This part joins a robot's forearm to its tool stage. Measured from the hinge pin's axis and the bar's mid-plane, the forearm is a 25.4 x 12.7 mm bar that meets it at 47.5 degrees on a 6 mm pin, its end filling the near half of the width; a second 6 mm pin, for outside braces, lies 25.4 mm along. The stage's front plate sits on the top face, with M4 threads 34.1 and 57.1 mm along and 3.5 mm to the near side, and a 4 mm dowel 57.1 mm along and 6 mm to the far side. A 6 mm guide rod with an M3 thread in its end comes through that plate at 42.1 mm, 3 mm near, and a spacer post's M3 screw comes from below at 42.1 mm, 7 mm far. The hinge sees up to 3.4 N m; two are made a year.

Matching the forearm's 25.4 x 12.7 mm section keeps the braces flat against both bars, so I mill this one from the same aluminium flat. It runs 68 mm, from 7 mm past the hinge to just beyond the last plate screw.

The near half of the width is cut away over 19.7 mm, which lets the two ends lap on the pin and stay in one plane. The hinge hole is 5.98 mm and grips its pin. The brace pin's hole is 6 mm, since the braces hold that pin. Both holes are held to a position of 0.02, because they set the angle.

Bending peaks near the brace pin, where the full width is back: 3.4 N m over 611 mm³ is about 6 MPa.

The guide rod enters 5.65 mm and so locates the plate together with the dowel. A counterbored M3 screw from below draws the rod home.

The part in build123d (millimetres):

```python
"""Stage bar. The hinge pin's axis lies at x = -81.1 and the bar runs toward +x; y = 0 is the mid-plane, with the near side toward -y; z = 0 is the top face, 6.35 above the axes of both pins."""

from math import cos, radians, sin
from build123d import *

BAR = 12.7  # 1/2 inch flat bar
NARROW = 25.4
LEAD_IN = 0.3
PRESS = 0.02
CLEAR = {2: 2.4, 3: 3.4, 4: 4.5, 5: 5.5}
SINK = {3: (6, 3.2), 4: (8, 4.3), 5: (9, 5.2)}  # counterbores for ISO 4762: diameter, depth
ARC_2 = 47.5
RADIUS_1 = 214.5  # remote centre to the middle of link 1's bars
DROP = 18.5  # gap between a drive's bar and the bar that it turns
RADIUS_2 = RADIUS_1 - BAR - DROP
HINGE_2 = 80  # elbow axis to link 2's hinge pin
STAGE_HINGE = HINGE_2 * cos(radians(ARC_2)) - RADIUS_2 * sin(radians(ARC_2))
TONGUE, LAP = 7, 12.7  # a half-lap runs so far past its pin, and starts so far before it
PIN_D = 6
BRACE_AT_2 = 25.4
DOWEL_D = 4
DOWEL_L = 10
STAGE_LEFT = -58
STAGE_RIGHT = -20
STAGE_MID = (STAGE_LEFT + STAGE_RIGHT) / 2
RODS = [(STAGE_MID, -3), (-19, 62)]
BAR_SCREWS = [(-47, -3.5), (-24, -3.5)]
SHORT_POST = (STAGE_MID, 7)
BAR_DOWEL = (-24, 6)
DOWEL_PROUD = 3
ROD_D = 6
ROD_FOOT = 5.65
UP, DOWN = (0, 0, 1), (0, 0, -1)
UNDER_TOP = (Align.CENTER, Align.CENTER, Align.MAX)


def on(spots, z, out=UP):
    """Hole mouths at height z, open toward out."""
    return mouths([(x, y, z) for x, y in spots], out)


def mouths(points, out):
    return [Plane(point, z_dir=out).location for point in points]


def hole(places, d, depth, lead_in=0):
    with Locations(*places):
        Hole(d / 2, depth)
        if lead_in:
            Cone(d / 2 - lead_in, d / 2 + lead_in, 2 * lead_in, align=UNDER_TOP, mode=Mode.SUBTRACT)


def lead_in(places, d, size=LEAD_IN):
    with Locations(*places):
        Cone(d / 2 - size, d / 2 + size, 2 * size, align=UNDER_TOP, mode=Mode.SUBTRACT)


def counterbored(places, m, through):
    hole(places, CLEAR[m], through)
    hole(places, *SINK[m])


def flat_bar(x0, x1, width):
    with Locations(((x0 + x1) / 2, 0, 0)):
        Box(x1 - x0, width, BAR, align=UNDER_TOP)


def half_lap(hinge, way, side, width, brace_at, hinge_d):
    """A bar's hinged end, which points along way: the half on that side is cut away. With the holes for the hinge pin and the brace pin."""
    with Locations((hinge + way * (TONGUE - LAP) / 2, side * width / 4, 0)):
        Box(TONGUE + LAP, width / 2, BAR, align=UNDER_TOP, mode=Mode.SUBTRACT)
    for x, top, d in ((hinge, 0, hinge_d), (hinge - way * brace_at, side * width / 2, PIN_D)):
        hole(mouths([(x, top, -BAR / 2)], (0, side, 0)), d, width, LEAD_IN)
        lead_in(mouths([(x, -side * width / 2, -BAR / 2)], (0, -side, 0)), d)


with BuildPart() as part:
    flat_bar(STAGE_HINGE - TONGUE, STAGE_RIGHT, NARROW)
    half_lap(STAGE_HINGE, -1, -1, NARROW, BRACE_AT_2, PIN_D - PRESS)
    hole(on(BAR_SCREWS, 0), CLEAR[4], BAR)
    hole(on(RODS[:1], 0), ROD_D, ROD_FOOT, LEAD_IN)
    counterbored(on(RODS[:1], -BAR, DOWN), 3, BAR)
    hole(on([SHORT_POST], 0), 3, BAR)
    hole(on([BAR_DOWEL], 0), DOWEL_D - PRESS, DOWEL_L - DOWEL_PROUD, LEAD_IN)

result = part.part
```
